We need the vertical shaft that joins a small robot's turret to its base bearings and lets the wiring through. Zero is the lower bearing's underside; heights count upward.

- Bearings, 20 bore: 0 to 7 and 19 to 26, with a sleeve between the inner rings.
- Below zero: a 2.5 spacer, then a thin M20 × 1 nut, 5 high, which draws the inner rings together.
- Above the upper bearing: a circlip with a 28.9 opening.
- Belt pulley: 20.00 bore from 29.5 to 41.5, to be fixed for good.
- Turret floor: 20.00 hole from 41.5 to 59, lifted off for service. Four M3 screws hold it down on the pulley. An M3 screw from the front, at 53.5, locks it.
- Wires come from the rear through a channel 9.5 wide, between 41.5 and 59, and go down a liner tube of 14 outside diameter.

The arm tilts the shaft with up to 3.3 N m. It swings 320°, indoors. Yearly need: 400.

A 14 bore for the liner leaves a 3 mm wall inside the 20 mm bearings. Bending there is 3300 × 10 / 5968 = 5.5 MPa, so fits govern, not strength. C45, turned, with three ground seats and a black finish.

- **Bearings:** 19.992, so the rings slide on.
- **Pulley:** 20.04, a press fit in its 20.00 bore.
- **Turret floor:** 19.98, so it lifts off.

A 23.5 collar between 26 and 29.5 is the stop for both the upper bearing and the pulley, and it passes inside the circlip. The nut pulls the inner rings and their sleeve against it. A relief of 18.4 separates the thread from the ground journal.

At the top, a flat 9 from the axis gives the lock screw a seat. A notch 9.5 wide and 10 deep opens the rear wall, so the wires bend into the bore without climbing over the rim. Sharp edges there would chafe the wires as the turret swings, so the notch is rounded to 0.5, inside and out. Its lower corners have a radius of 2, which lets each round run on from the bottom up both sides. Its top corners are chamfered 0.5, like the rim.

CAD program (CadQuery, mm):

```python
"""Base shaft. Z = 0 lies 25 below the lower bearing's underside; the front is at -Y."""

import cadquery as cq

B6804 = (20, 32, 7)
JOURNAL_PLAY = 0.008
UPPER_BEARING_Z = 44
CLIP_Z = UPPER_BEARING_Z + B6804[2]
SPINDLE_BOTTOM, SPINDLE_TOP, SPINDLE_BORE, SPINDLE_COLLAR = 16, 82, 14, 23.5
SPINDLE_RELIEF, SPINDLE_FLAT, SPINDLE_FLAT_Z, SPINDLE_NOTCH_Z = (18.4, 22.7, 24.7), 9, 75.5, 72  # relief: diameter, from, to
SPINDLE_JOURNAL, SPINDLE_HUB, SPINDLE_SPIGOT = B6804[0] - JOURNAL_PLAY, 20.04, 19.98  # sliding in the bearings; pressed in the pulley; sliding in the floor
HUB_TOP = 66.5
HUB_SEAT = 54.5
CHANNEL_W = 9.5
NOTCH_CORNER, NOTCH_ROUND = 2, 0.5  # the notch's lower corners, and its edges inside and out


def turned(*profile):
    """A profile of (radius, z) turned about Z."""
    return cq.Workplane("XZ").polyline(profile).close().revolve(360, (0, 0, 0), (0, 1, 0))


r, bore, (relief, thread_end, seat_start) = B6804[0] / 2, SPINDLE_BORE / 2, SPINDLE_RELIEF
journal, hub, spigot = (d / 2 for d in (SPINDLE_JOURNAL, SPINDLE_HUB, SPINDLE_SPIGOT))

part = turned((bore + 0.5, SPINDLE_BOTTOM), (r - 0.7, SPINDLE_BOTTOM), (r, SPINDLE_BOTTOM + 0.7), (r, thread_end),  # M20 x 1
              (relief / 2, thread_end), (relief / 2, seat_start), (journal, seat_start), (journal, CLIP_Z),
              (SPINDLE_COLLAR / 2, CLIP_Z), (SPINDLE_COLLAR / 2, HUB_SEAT), (hub, HUB_SEAT), (hub, HUB_TOP - 0.5), (spigot, HUB_TOP - 0.3),
              (spigot, SPINDLE_TOP + 1), (bore, SPINDLE_TOP + 1), (bore, SPINDLE_BOTTOM + 0.5))  # 1 too long until the notch is rounded

# the cables come in here
notch = (
    cq.Workplane("XZ")
    .center(0, SPINDLE_NOTCH_Z + r)
    .rect(CHANNEL_W, 2 * r)
    .extrude(-r)
    .edges("|Y").edges("<Z")
    .fillet(NOTCH_CORNER)
)
part = (
    part.cut(notch)
    .edges("%CIRCLE")
    .filter(lambda e: abs(e.Center().z - SPINDLE_NOTCH_Z) < 0.1)
    .fillet(NOTCH_ROUND)  # the rounds run on up both sides
)

part = part.cut(
    turned((bore - 1, SPINDLE_TOP - 1.5), (bore + 0.5, SPINDLE_TOP), (spigot - 0.5, SPINDLE_TOP), (spigot + 1, SPINDLE_TOP - 1.5),
           (spigot + 1, SPINDLE_TOP + 2), (bore - 1, SPINDLE_TOP + 2))
)  # cuts the end to length and chamfers its rim

# chamfers the notch's top corners
part = part.cut(
    cq.Workplane("XZ")
    .polyline([(0, SPINDLE_TOP - 0.5 - CHANNEL_W / 2), (CHANNEL_W / 2 + 1.5, SPINDLE_TOP + 1), (-CHANNEL_W / 2 - 1.5, SPINDLE_TOP + 1)])
    .close()
    .extrude(-r)
)

# flat for the lock screw
part = part.cut(
    cq.Workplane("XY", origin=(-r, -r, SPINDLE_FLAT_Z))
    .box(2 * r, r - SPINDLE_FLAT, SPINDLE_TOP - SPINDLE_FLAT_Z, centered=False)
)

result = part
```
